An RJ45 socket needs a dust door that the plug pushes inward and a small spring closes. Take the pivot axis as datum.

The socket's face is 0.9 mm in front of it. The opening is 12.0 wide, from 0.95 to 7.8 above the axis. Pivot seats are 1.2 mm bores with 0.9 mm throats open to the front, in a nose 14.6 wide. A stop wall lies in the axis plane, from 1.05 to 2.35 below it. The open door drops into a pocket level with the axis that ends 7.9 behind it; contact tips start at 8.0. Up to 3.0 behind the axis, the pocket's floor is sunk 1.0 deeper, which leaves room round the pivot.

Two metal tongues stand at the sides, 3.55 to 7.05 above the axis. They start 4.7 behind it and reach in to 5.5 from the centreline at 6.6 behind.

The spring's coil is 1.7 across, about 2 long, and sits on the pivot near one end. V-0 material, indoor use, 480,000 a year.

The door is one moulding in V-0 nylon (PA6), which is tough enough for its 1.0 mm pivot pins to snap through 0.9 mm throats. The pins measure 14.4 mm over their ends, just inside the nose.

- **Leaf:** 11.5 wide and 0.9 thick, reaching 7.6 above the axis. Shut, it is flush with the face and leaves 0.2 at the top. Open, it ends 0.3 short of the pocket's end and lies 0.05 below the socket's floor, so the plug slides over it.
- **Heel:** it reaches 2.3 below the axis and meets the stop wall when the door is shut.
- **Corners:** cut 0.9 wide and 1.8 high. Below the cuts the leaf swings only 4.7 back at the height of the tongues, where they begin. Only the narrowed tip passes them.
- **Spring:** a 2.4 mm high notch at one side bares the pin for the coil. Along the rest, a round hub of 0.85 radius stiffens the pivot.

The mould parts through the pivot, so the pins need no slides.

The part in CadQuery (millimetres):

```python
"""Shutter. Shut, with its pivot on the x axis. Its cut corners pass the shield's tongues; the latch's notch above it stays open."""

import cadquery as cq

SHUTTER_W, SHUTTER_H, SHUTTER_T, SHUTTER_HEEL = 11.5, 7.6, 0.9, 2.3
PIVOT_D = 1
PIVOT_L = 14.4
WIRE_D = 0.2
COIL_X = -5.55
COIL_TURNS = 8
COIL_PITCH = 0.22
COIL_ROOM = 2.4
LEG_AT = (-85, 44)
COIL_ANGLE = 360 * COIL_TURNS + LEG_AT[1] - LEG_AT[0]
COIL_L = COIL_PITCH * COIL_ANGLE / 360


def both_sides(half):
    """The points of a right half, followed by their mirror images."""
    return half + [(-x, z) for x, z in half[::-1]]


side, notch = SHUTTER_W / 2, COIL_X + COIL_L + WIRE_D

plate = (
    cq.Workplane("XZ")
    .polyline(both_sides([(side, -SHUTTER_HEEL), (side, SHUTTER_H - 1.8), (side - 0.9, SHUTTER_H)]))
    .close()
    .extrude(-SHUTTER_T)
)
coil_room = cq.Workplane("XZ").moveTo(notch - side / 2, 0).rect(side, COIL_ROOM).extrude(-SHUTTER_T)
barrel = cq.Workplane("YZ").workplane(offset=notch).circle(SHUTTER_T - 0.05).extrude(side - notch)
pivot = cq.Workplane("YZ").circle(PIVOT_D / 2).extrude(PIVOT_L / 2, both=True)

result = plate.cut(coil_room).union(barrel).union(pivot)
```
